Our toy pickup has two seats, and their backs should lean by about 12° and carry a headrest. Take the lower pin axis, which runs across the car, as datum, with the seat's mid-plane as zero. From each side a friction pin for 4.9 mm holes reaches in, centred 8 mm from the mid-plane; the rails that hold these pins have their faces 12.1 mm out. The headrest is two round beads on one pin, parallel to the first axis and 35.2 mm above it along the back. The beads begin 4.1 mm to each side of the mid-plane and the pin passes between them. A beam runs across under the seat, its top 4.1 mm below the lower axis and its rear edge 4.3 mm in front of it. The seat's cushion ends 6.1 mm in front of the lower axis. Only fingers load it. Made 60,000 times a year.

I treat the back as a shallow tray of ABS, 23.8 mm wide, 35.8 tall and 7.8 thick, with 1.4 mm walls. It leaves 0.2 mm to each rail. The tray is stiff enough for fingers and cools evenly.

Near the bottom, two lugs inside it have pin holes that open through the sides. The pins' friction holds the chosen lean, and there is no separate stop. The lower edge lies 4.7 mm under that axis. At 12° its front corner stands 4.8 mm in front of the axis and 3.8 mm below it, so it clears the cushion by 1.3 mm and the beam by 0.2 mm. Set more upright, at about 6° to 8°, the corner rubs on the beam by up to 0.1 mm.

On top, a neck 4 mm thick carries an eye of 7.7 mm diameter and 7.8 width. It fills the space between the two beads, and the headrest's pin goes straight through. The eye and the side holes need side cores; the rest follows the main pull. Each side rim has two small notches.

The part in FreeCAD (millimetres):

```python
"""Seat back. The origin is the tray's middle, with y up the back and z toward the closed face, which looks to the rear; the lower pin axis lies at y = -13.2, z = 0. This tray has no pegs, face holes or seams."""

import math
import FreeCAD as App
import Part
from FreeCAD import Vector

PITCH = 8
BEAM_T = 7.8  # along the holes
HOLE_D = 4.9
RECESS_D, RECESS_H = 6.2, 0.8  # takes a pin's collar or lip
LAND = BEAM_T / 2 - RECESS_H  # half of a hole's bearing length
END_GAP = 0.1  # every element stays this far inside its modules
EYE_D = 7.7
LEAD_IN = 0.3
DRAFT = 0.6
SLOPE = math.tan(math.radians(DRAFT))
X, Y, Z = Vector(1, 0, 0), Vector(0, 1, 0), Vector(0, 0, 1)


def turned(points):
    """A solid of revolution about z, from (radius, height) corners."""
    corners = [Vector(r, 0, h) for r, h in points]
    face = Part.Face(Part.makePolygon(corners + corners[:1]))
    return face.revolve(Vector(0, 0, 0), Z, 360)


def pin_hole():
    """The system's hole, along z, with a recess at each end."""
    r, big, end = HOLE_D / 2, RECESS_D / 2, PITCH / 2
    half = [(r + SLOPE * LAND, LAND), (big - 0.05, LAND), (big, end), (0, end)]
    return turned([*[(a, -h) for a, h in half[::-1]], (r, 0), *half])


def cross_hole(x, y):
    """A pin hole along x, with its middle at (x, y, 0)."""
    place = App.Placement(Vector(x, y, 0), App.Rotation(Y, 90))
    return pin_hole().transformed(place.toMatrix())


def rectangle(x, length, width, z):
    """A rectangular wire with its middle at (x, 0, z)."""
    a, b = length / 2, width / 2
    corners = [Vector(x - a, -b, z), Vector(x + a, -b, z), Vector(x + a, b, z), Vector(x - a, b, z)]
    return Part.makePolygon(corners + corners[:1])


def rounded_rectangle(length, width, radius, z):
    """A wire with round corners, with its middle on the z axis."""
    arcs = []
    for n, (i, j) in enumerate([(1, 1), (-1, 1), (-1, -1), (1, -1)]):
        center = Vector(i * (length / 2 - radius), j * (width / 2 - radius), z)
        arcs.append(Part.ArcOfCircle(Part.Circle(center, Z, radius), n * math.pi / 2, (n + 1) * math.pi / 2))
    edges = []
    for n, arc in enumerate(arcs):
        edges.append(arc.toShape())
        edges.append(Part.LineSegment(arc.EndPoint, arcs[(n + 1) % 4].StartPoint).toShape())
    return Part.Wire(edges)


def drafted_block(length, width, radius, height):
    """A block with round corners that stands on the tray's rim plane and narrows upward."""
    z, inset = -BEAM_T / 2, SLOPE * height
    foot = rounded_rectangle(length, width, radius, z)
    head = rounded_rectangle(length - 2 * inset, width - 2 * inset, radius - inset, z + height)
    return Part.makeLoft([foot, head], True, True)


WALL = 1.4


def lug(top, depth=2 * LAND + RECESS_H):
    """A lug under a panel for a pin hole that opens toward +x; a pin's lip catches behind it."""
    foot = -BEAM_T / 2
    x, length, width = depth / 2 - LAND + 0.05, depth - 0.2, PITCH - 0.5
    grow = 2 * SLOPE * (top - foot)
    body = Part.makeLoft([rectangle(x, length, width, foot), rectangle(x, length + grow, width + grow, top)], True, True)
    edges = [e for e in body.Edges if abs(e.CenterOfMass.z - foot) < 0.01 and abs(e.CenterOfMass.y) > width / 4]
    return body.makeFillet(3.5, edges)


def tray(size, lugs):
    """A flat panel of size modules with a skirt all round; each lug is (x, y, angle)."""
    length, width, top = size[0] * PITCH - 2 * END_GAP, size[1] * PITCH - 2 * END_GAP, BEAM_T / 2
    under = top - WALL
    room = drafted_block(length - 2 * WALL, width - 2 * WALL, 0.9, BEAM_T - WALL)
    room = room.makeFillet(WALL / 2, [e for e in room.Edges if abs(e.CenterOfMass.z - under) < 0.01])
    for x, y, angle in lugs:
        place = App.Placement(Vector(x, y, 0), App.Rotation(Z, angle))
        room = room.cut(lug(top).transformed(place.toMatrix()))
    body = drafted_block(length, width, 1.6, BEAM_T)
    body = body.makeChamfer(LEAD_IN, [e for e in body.Edges if abs(e.CenterOfMass.z - top) < 0.01])
    body = body.cut(room)
    for x, y, angle in lugs:
        body = body.cut(cross_hole(x, y))
    return body


SEAT_BACK = dict(size=(3, 4.5), lugs=[(8, -13.2, 0), (-8, -13.2, 180)])
HEADREST_Y = 22  # from the middle of the seat back
SEAT_NOTCHES, SEAT_NOTCH_L, SEAT_NOTCH_H = (-4, 6), 3.2, 1  # in both side rims

part = tray(**SEAT_BACK)
edge = SEAT_BACK["size"][1] * PITCH / 2 - WALL / 2
eye = Part.makeCylinder(EYE_D / 2, BEAM_T, Vector(-BEAM_T / 2, HEADREST_Y, 0), X)
neck = Part.makeBox(BEAM_T, HEADREST_Y - edge, 4, Vector(-BEAM_T / 2, edge, -2))
part = part.fuse(eye.fuse(neck).removeSplitter()).removeSplitter()
part = part.cut(cross_hole(0, HEADREST_Y))
notch_w = SEAT_BACK["size"][0] * PITCH
for y in SEAT_NOTCHES:
    part = part.cut(Part.makeBox(notch_w, SEAT_NOTCH_L, SEAT_NOTCH_H, Vector(-notch_w / 2, y - SEAT_NOTCH_L / 2, -BEAM_T / 2)))

result = part.removeSplitter()
Part.show(result)
```
